We need a bottom closure for the steel case of a bench water bath, 3,000 a year.

All positions are from the tank's centre, y rearward. The case measures x ±173 and y -142 to 102 outside, with its corners cut at 45 degrees by 15.5. Its inward flanges offer M4 threads at (±161, -103) and (±140, 90), where the feet go, and at (±161, -20) and (0, -130). An inner wall's foot has one more at (0, -84). The closure is earthed by a lead from the case, which ends on an M4 stud on its upper face at (-135, -20). The feet are 20 across and screw on from below; together they carry 150 N.

The mains controls stand ahead of y -96 and the mains inlet behind y 69, and nothing may open beneath them. Any leak from the tank lands between those lines and has to get out. A 3 mm pin must not get in.

A flat plate is enough, because the feet press it directly against the case's flanges. The 150 N goes through it in compression, about 38 N a foot, and never bends it. So it is 1 mm mild steel, laser cut without a fold and powder coated against leaks. The earth stud, a bought part that the model leaves out, is welded on before coating, and its thread and flange are masked: screws through coated faces are no sure earth.

The outline follows the case 1 mm inside its outer faces, 344 × 242 with cut corners, so no edge stands out. Eight 4.5 mm holes pass the M4 screws, four of them shared with the feet.

Fourteen drain slots, each 2.5 wide and 20 long along x, stand in two rows at y ±65, both between the controls and the inlet; the front strip stays closed but for its screws. At 2.5 mm they keep a 3 mm pin out. They are slots because small round holes in a flat plate hold water back. Surface tension at a 2 mm hole bears up to 4 × 0.072 / 0.002 = 144 Pa, or 15 mm of water, of which about 13 mm would stand above the plate: roughly a litre. A slot bears 2 × 0.072 / 0.0025 = 58 Pa, or 6 mm, which leaves about 4 mm on the plate. The live terminals start 15 mm above it.

The model, in CadQuery:

```python
"""Base."""

from math import sqrt
import cadquery as cq

SHEET = 1
FOOT_H = 10
BODY_X, BODY_FRONT, BODY_REAR, BODY_CUT = 173, -142, 102, 15.5
FRONT_FEET, REAR_FEET = [(x, -103) for x in (-161, 161)], [(x, 90) for x in (-140, 140)]
BASE_SCREWS = [(-161, -20), (161, -20), (0, BODY_FRONT + 12)]
DRAIN, DRAIN_PITCH, DRAINS = (20, 2.5), (40, 130), (7, 2)  # slots, as small round holes hold water back
CLEAR_M4 = 4.5
BULKHEAD_SCREW = (0, -84)


def octagon(x, front, rear, cut, out=0):
    """A rectangle with cut corners, grown by out."""
    x, front, rear, cut = x + out, front - out, rear + out, cut + out * (2 - sqrt(2))
    right = [(x - cut, front), (x, front + cut), (x, rear - cut), (x - cut, rear)]
    return [*right, *[(-u, v) for u, v in reversed(right)]]


# Closed under the mains parts; the drains between them are for leaks from the tank
base = (
    cq.Workplane("XY", origin=(0, 0, FOOT_H))
    .polyline(octagon(BODY_X, BODY_FRONT, BODY_REAR, BODY_CUT, -SHEET))
    .close()
    .pushPoints([*FRONT_FEET, *REAR_FEET, *BASE_SCREWS, BULKHEAD_SCREW])
    .circle(CLEAR_M4 / 2)
    .rarray(*DRAIN_PITCH, *DRAINS)
    .slot2D(*DRAIN)
    .extrude(SHEET)
)

result = base
```
